Close the top of a hand-turned control so that no shaft or glue shows. The part sits inside a bright metal ring with a bore of 26.6 mm and should finish level with the ring's top, which is the datum for these depths.

A round collar, 19 mm inside and 21 mm outside, rises from the body below to a depth of 1.5 mm; the part is bonded to it. Round the collar the floor is at 3 mm. The end of a 6 mm shaft comes up in the middle to 2.25 mm and must not touch. The collar widens to 21.2 mm at its foot.

A palm may press on it with 50 N. It is handled daily and wiped with disinfectant. 3,000 are needed each year.

The collar is the only seat, so the top is 1.5 mm thick: resting there, it comes level with the ring and leaves 0.75 mm above the shaft. The collar's end has π × (10.5² − 9.5²) = 63 mm², so a 50 N push gives only 0.8 MPa.

It is moulded in ABS. A skirt brings the height to 2.4 mm and fills the ring's bore to a depth that hides the glue. It ends 0.6 mm above the floor, so it can't hold the cap off its seat. Outside it measures 26.4 mm, 0.1 mm clear all round, and its lowest 0.5 mm narrows slightly to find the ring.

The skirt is about 1.4 mm thick at its foot, and the hollow's sides have 3° of draft. A 0.6 mm radius in the inner corner still clears the collar. The gate goes under the skirt, where nothing touches and no one sees it.

The model, in FreeCAD:

```python
"""Knob cap, drawn as it sits: z = 0 is the skirt's foot, and the ring's top, from which the brief gives depths, is at z = CAP_H."""

import math

import FreeCAD as App
import Part
from FreeCAD import Vector

ROOT_R = 0.6
RING_BORE = 26.6
CAP_WALL = 1.5
CAP_H, CAP_LEAD_IN, GLUE_GAP = 2.4, 0.5, 0.2
CAP_D = RING_BORE - GLUE_GAP

profile = Part.makePolygon([
    Vector(0, 0, 0),
    Vector(CAP_D / 2 - 0.14, 0, 0),
    Vector(CAP_D / 2, 0, CAP_LEAD_IN),
    Vector(CAP_D / 2, 0, CAP_H),
    Vector(0, 0, CAP_H),
    Vector(0, 0, 0),
])
body = Part.Face(profile).revolve(Vector(0, 0, 0), Vector(0, 0, 1), 360)

pocket_r = CAP_D / 2 - CAP_WALL
pocket_h = CAP_H - CAP_WALL
pocket = Part.makeCone(pocket_r, pocket_r - pocket_h * math.tan(math.radians(3)), pocket_h)

cap = body.cut(pocket)
root_edges = [
    e for e in cap.Edges
    if all(abs(v.Z - pocket_h) < 1e-4 for v in e.Vertexes)
]
cap = cap.makeFillet(ROOT_R, root_edges)

result = cap
Part.show(result)
```
